To reach 100 °C on 300 W, our water bath must lose little heat through the tank's walls. Please design the wrap.

Heights are measured down from the rim. The stainless tank measures 302 × 152 outside at 18 down and tapers to 292 × 142 at 130 down, where a 20 mm radius leads into the floor at 150. The upright corners have radii of about 42 at the top and 37 at the bottom. Fixing studs hang beside the tank to 17 down. The wrapped tank is then lowered through an opening of 319 × 169, with corners of 50.5 mm radius, in the steel case. The air around it is at about 50 °C. The wrap stays on for life and must not slip when the tank goes in. Volume is 3,000 a year.

The opening sets the thickness. At 8 mm the wrapped tank is 318 × 168 at the top and passes with 0.5 mm a side; 10 mm would not go through. Glass-fibre felt stands 100 °C, and its adhesive back keeps it in place on the way in. To hold for life on a wall at 100 °C, the adhesive must be an acrylic one rated for 120 °C or more; a common rubber one softens below that, and the wrap would slide down the taper.

At that thickness the walls lose about 0.04 × 0.107 m² × 50 K / 0.008 m = 27 W of the 300 W.

The wrap runs from 18 to 148 mm below the rim, just under the studs and almost to the floor; its last 18 mm stands free round the floor's radius. Because the tank tapers and I bend every corner to 38 mm from top to bottom, the lower edge is some 45 mm shorter than the upper. The soft corners may brush the opening on the way in. A straight strip would wrinkle, so a steel-rule die cuts a bowed one. It closes with a single 1 mm seam in the middle of a long side, away from the corners, where bending would pull it open.

The part in build123d (millimetres):

```python
"""Jacket. z runs up from the bench, with the tank's rim at z = 198; the tank's axis is x = y = 0."""

from math import radians, tan
from build123d import *

RIM_Z = 198
MOUTH_L = 302
MOUTH_W = 152
TANK_T = 0.8
TANK_TAPER = 2.5
JACKET_T, JACKET_Z, JACKET_TOP, JACKET_CORNER, JACKET_SEAM = 8, 50, 180, 38, 1


def tank_size(z):
    """Length and width over the tank's walls at z."""
    return [size + 2 * (TANK_T - (RIM_Z - z) * tan(radians(TANK_TAPER))) for size in (MOUTH_L, MOUTH_W)]


# A self-adhesive strip of glass-fibre felt, wrapped round the tank
with BuildPart() as wall:
    for z in (JACKET_Z, JACKET_TOP):
        with BuildSketch(Plane.XY.offset(z)):
            RectangleRounded(*tank_size(z), JACKET_CORNER)
    loft(ruled=True)
with BuildPart() as jacket:
    add(Solid.thicken(Shell(wall.faces() - wall.faces().filter_by(Plane.XY)), JACKET_T))
    Box(JACKET_SEAM, MOUTH_W, RIM_Z, align=(Align.CENTER, Align.MIN, Align.MIN), mode=Mode.SUBTRACT)

result = jacket.part
```
